A robot tool blows chips off with a jet screwed in from below. This piece brings air from the valve block inside, through the tool's wall, to that jet.

Measured along its axis from the block's seat:
- The block has an M8 x 1 thread, 12 deep, and an 8 x 1 O-ring sunk in its seat.
- The wall's outer face lies at 18 mm. The wall is 12 thick, with a 17.5 mm hole whose axis may be 0.2 mm off the thread's.
- The jet has a G1/4 thread, 9 long, with a 10.5 x 1.5 O-ring in the relief under its shoulder. The relief is 11 mm across and 2.2 long.

Users change the jet often, and this piece must stay tight when they do. Air is at 6 bar, 200 L/min or more. Coolant must not pass the wall. A vent opening, 9 mm across and 14.5 mm to one side, stays open. Yearly need: 300.

Block and wall are located separately, so only one of them may guide the bush. The M8 thread does. In the wall the bush is 17 mm across, with 0.25 mm of play a side, and an O-ring of 1.5 mm cord bridges that play. Its groove leaves 1.2 mm in the hole, a squeeze of 20 %, while hole and thread are in line. With the hole 0.2 mm off, it leaves 1.0 mm on one side, a squeeze of 33 %, and 1.4 mm on the other, only 7 %. A cord of 1.5 mm may be 0.08 mm thin, and then only 0.02 mm of squeeze is left there, which any small error in groove or hole uses up. So the bush as drawn doesn't surely keep coolant out. Its groove must be shallower, 15.3 mm across at the root instead of 15.1, and 2.2 mm wide instead of 2, to give the rubber room. It then leaves 1.1 mm in line, and 0.9 to 1.3 mm with the hole 0.2 mm off: a squeeze of 40 % on one side, which a ring that stands still can bear, and 13 % on the other, where even the thinnest cord keeps about 0.1 mm.

It is turned from bar. A 4 mm hexagon runs right through the threaded end: it is both the air way and the drive for the key. At the thread's relief it leaves a wall of about 1.1 mm, which is why the bar is 7075 and not a softer grade.

The collar outside is 20 mm across, with two flats at 18 mm, so a spanner holds the bush while the jet is turned. The G1/4 thread is 12 mm deep. Its mouth opens to 13.4 mm for 2.2 mm, as a seat for the jet's ring.

The part in build123d (millimetres):

```python
"""Blow bush."""

from types import SimpleNamespace
from build123d import *

LEAD_IN = 0.3
G14_D, G14_PITCH, G14_CORE = 13.16, 1.337, 11.8  # ISO 228 G1/4
GROOVE_W, GROOVE_DEPTH = 2, 1.2  # for a cord of 1.5, from the bore's wall
BODY_H = 73
BUSH_D = 17.5
SPINE_Z = -55
BUSH_THREAD = 8
BUSH_THREAD_L = 10.5
BUSH_NECK_D = 6.8
BUSH_NECK_L = 1.5
BUSH_HEX = 4
COLLAR_H = 2
BLOW_COLLAR_D = 20
COLLAR_GAP = 0.3
BLOW_FLATS = 18
BUSH_PLAY, BUSH_LAND, BUSH_SEAL_AT, BUSH_WEB = 0.5, 5, 2.5, 3.5  # the thread alone locates a bush; its ring bridges the play in the wall
G14_DEPTH = 12
NOZZLE_NECK_L = 2.2
NOZZLE_SEAT_D = 13.4
DOWN = (Align.CENTER, Align.CENTER, Align.MAX)


def outline(corners, mirrored=False):
    """A polygon through (x, y, corner radius); mirrored, these are its right half."""
    corners = corners + [(-x, y, r) for x, y, r in reversed(corners)] * mirrored
    with BuildSketch() as sketch:
        Polygon(*[(x, y) for x, y, _ in corners], align=None)
        for x, y, r in corners:
            if r:
                fillet(sketch.vertices().sort_by_distance((x, y, 0))[0], r)
    return sketch.sketch


def turned(profile):
    """The half section of a round piece, through (radius, z)."""
    return Plane.XZ * outline([(r, z, 0) for r, z in profile])


def drilled(d, depth):
    Cylinder(d / 2, depth, align=DOWN, mode=Mode.SUBTRACT)


def seat(d, depth):
    """A hole that something is pushed into, with its lead-in."""
    drilled(d, depth)
    Cone(d / 2, d / 2 + LEAD_IN, LEAD_IN, align=DOWN, mode=Mode.SUBTRACT)


def hex_socket(across_flats, z, depth):
    with BuildSketch(Plane.XY.offset(z)) as socket:
        RegularPolygon(across_flats / 2, 6, major_radius=False)
    extrude(socket.sketch, -depth, mode=Mode.SUBTRACT)


BLOW_BUSH = SimpleNamespace(d=BUSH_D, wall=BODY_H + SPINE_Z, collar_d=BLOW_COLLAR_D, collar_h=COLLAR_H, flats=BLOW_FLATS, mouth=G14_D, depth=G14_DEPTH, core=G14_CORE, pitch=G14_PITCH)


def bush_profile(bush):
    """The outside from the thread's tip to the collar's face, without its two grooves."""
    r, top = (bush.d - BUSH_PLAY) / 2, bush.wall + bush.collar_h
    land, collar, edge = bush.wall - BUSH_LAND, bush.wall + COLLAR_GAP, bush.collar_h / 8
    return [(BUSH_THREAD / 2 - 0.6, -BUSH_THREAD_L), (BUSH_THREAD / 2, 0.6 - BUSH_THREAD_L), (BUSH_THREAD / 2, 0), (r - 0.5, 0), (r - 0.5, land - 1), (r, land), (r, collar),
            (bush.collar_d / 2, collar), (bush.collar_d / 2, top - edge), (bush.collar_d / 2 - edge, top)]


def ring_groove(root_d, z, width):
    """A groove round a shaft, centred on z."""
    revolve(turned([(root_d / 2, z - width / 2), (root_d, z - width / 2), (root_d, z + width / 2), (root_d / 2, z + width / 2)]), Axis.Z, mode=Mode.SUBTRACT)


def port_bush(bush):
    top = bush.wall + bush.collar_h
    with BuildPart() as part:
        revolve(turned([(0, -BUSH_THREAD_L), *bush_profile(bush), (0, top)]), Axis.Z)
        ring_groove(BUSH_NECK_D, -BUSH_NECK_L / 2, BUSH_NECK_L)
        Box(bush.flats, 2 * bush.collar_d, 4 * top, mode=Mode.INTERSECT)
        ring_groove(bush.d - 2 * GROOVE_DEPTH, bush.wall - BUSH_SEAL_AT, GROOVE_W)
        with Locations((0, 0, top)):
            drilled(bush.mouth, bush.depth)
            drilled(bush.core, top - BUSH_WEB)
        hex_socket(BUSH_HEX, top, top + BUSH_THREAD_L)  # the air way, and the drive for the key
    return part.part


with BuildPart() as bush:
    add(port_bush(BLOW_BUSH))
    with Locations((0, 0, BLOW_BUSH.wall + COLLAR_H)):
        seat(NOZZLE_SEAT_D, NOZZLE_NECK_L)

result = bush.part
```
